In a robot's largest joints this piece bolts the gear's turning ring to the next link and passes on 430 N m of torque and 470 N m of tilt. Measured outward from the ring's face, which is level with the end of the fixed 151 mm housing, the next link's 140 mm collar bore begins at 3 mm and ends at 14 mm, with twelve radial M4 screws at 8.5 mm, from 15°, and a slot for a 4 mm pin at 0°. The ring has a 30 mm bore, twelve M6 threads on a 94 mm circle from 15°, and at 0° a radial slot for a 4 mm dowel; a 19.64 mm cable tube is pressed in on the axis up to its collar, 6 mm inside the ring, a slide ring of 139.4 mm bore and 0.6 mm thickness lies on the housing's end, grease must stay inside, and 8,000 are needed a year. The gear's fixed ring, which fills the housing from 113 mm outward, lies 1 mm behind the turning ring's face. A rubber band sits on the collar's 148 mm outside, and its lip reaches past the flange to press on the slide ring.

Friction under the screws should carry the torque: 430 / (12 × 0.15 × 0.047) = 5.1 kN each. Tilt lifts the worst one by 4 × 470 / (12 × 0.094) = 1.7 kN. Such loads under small heads call for 7075-T6. All the fits are round and share one axis, so the piece is turned, then drilled and anodised.

It is a shallow dish. A 6 mm floor takes the M6 heads, and a skirt of 139.9 mm outside and 124 mm inside fills the collar. Its 8 mm wall gives the M4 screws two diameters of thread.

A rim of 148 mm stops the collar and runs 1 mm off the housing, which leaves room for the slide ring. A 29.96 mm pilot centres the flange in the ring; the dowel only clocks it. An O-ring groove in the pilot, 2 mm wide and 1.13 mm deep, holds the grease back. The bore of 19.6 mm grips the tube by 0.04 mm.

The model, in CadQuery:

```python
"""Large output flange. The gear ring's face is at z = -83, and outward from it is -Z; X points to the dowel and the collar's pin, at 0 degrees."""

import cadquery as cq

LEAD_IN = 0.5
SLIP = 0.04  # play of a pilot, off the shaft
PIN_GRIP = 0.02  # the hole that holds an m6 dowel is reamed so much under size
BAND_T = 1.5
SEAM_PLAY = 0.1  # off the spigot; the countersunk screws centre it
COLLAR_GAP = 3  # from a collar's end to the far side of its seam
RUN_GAP = 1  # between an output flange's rim and its housing
DOWEL_D = 4
OUT_PILOT_H = 6
CORD_DEPTH = 1.15
CORD_W = 2
PILOT_SEAL_RISE = 2.2
CLEAR = {2.5: 2.9, 3: 3.4, 4: 4.5, 5: 5.5, 6: 6.6, 8: 9}

d = 151  # housing
end = 83  # to the output end
seam = 14
spigot = 140  # pilot of a seam
seam_screws = (12, 4, 12)  # count, thread, length
gear_bore = 30
out_pcd = 94
out_screws = (12, 6, 20)
out_floor = 6
tube_d = 20  # centre tube

band_seat = d - 2 * BAND_T
collar = seam - COLLAR_GAP
spigot_bore = spigot - 4 * seam_screws[1]
pilot_groove = gear_bore - 2 * CORD_DEPTH  # inner diameter
tube_seat = tube_d - 0.4
face = -end - seam  # heights along the axis from here on
pilot_seal = -end + PILOT_SEAL_RISE
stop, rim, floor = face + collar, -end - RUN_GAP, -end - out_floor
pilot_top = -end + OUT_PILOT_H

output_flange_profile = [
    (tube_seat / 2, floor),
    (spigot_bore / 2, floor),
    (spigot_bore / 2, face),
    ((spigot - SEAM_PLAY) / 2, face),
    ((spigot - SEAM_PLAY) / 2, stop),
    (band_seat / 2, stop),
    (band_seat / 2, rim),
    ((spigot - 1) / 2, rim),
    ((spigot - 1) / 2, -end),
    ((gear_bore - SLIP) / 2, -end),
    ((gear_bore - SLIP) / 2, pilot_top),
    (tube_seat / 2, pilot_top),
]

piece = (
    cq.Workplane("XZ")
    .polyline(output_flange_profile)
    .close()
    .revolve(360, (0, 0, 0), (0, 1, 0))
    .faces("<Z").edges("%CIRCLE").chamfer(LEAD_IN)
    .faces(">Z").edges(cq.selectors.RadiusNthSelector(1)).chamfer(LEAD_IN)
    .faces(">Z").edges(cq.selectors.RadiusNthSelector(0)).chamfer(0.1)
    .edges(cq.selectors.RadiusNthSelector(0)).edges("<Z").chamfer(0.3)
)

groove = (
    cq.Workplane("XY", origin=(0, 0, pilot_seal - CORD_W / 2))
    .circle(gear_bore / 2)
    .circle(pilot_groove / 2)
    .extrude(CORD_W)
)
piece = piece.cut(groove)

# Output screws and dowel
screw_holes = (
    cq.Workplane("XY", origin=(0, 0, face))
    .polarArray(out_pcd / 2, 180 / out_screws[0], 360, out_screws[0])
    .circle(CLEAR[out_screws[1]] / 2)
    .extrude(seam)
)
dowel_hole = (
    cq.Workplane("XY", origin=(out_pcd / 2, 0, face))
    .circle((DOWEL_D - PIN_GRIP) / 2)
    .extrude(seam)
)
piece = piece.cut(screw_holes).cut(dowel_hole)

# The tapped holes of the seam and the reamed one for its clocking pin
depth = (spigot - spigot_bore) / 2 + 2
spigot_side = cq.Workplane("YZ", origin=(spigot_bore / 2 - 1, 0, face + collar / 2))
tapped_hole = spigot_side.circle(seam_screws[1] / 2).extrude(depth)
pin_hole = spigot_side.circle((DOWEL_D - PIN_GRIP) / 2).extrude(depth)

for k in range(seam_screws[0]):
    angle = (180 + 360 * k) / seam_screws[0]
    piece = piece.cut(tapped_hole.rotate((0, 0, 0), (0, 0, 1), angle))
piece = piece.cut(pin_hole)

result = piece
```
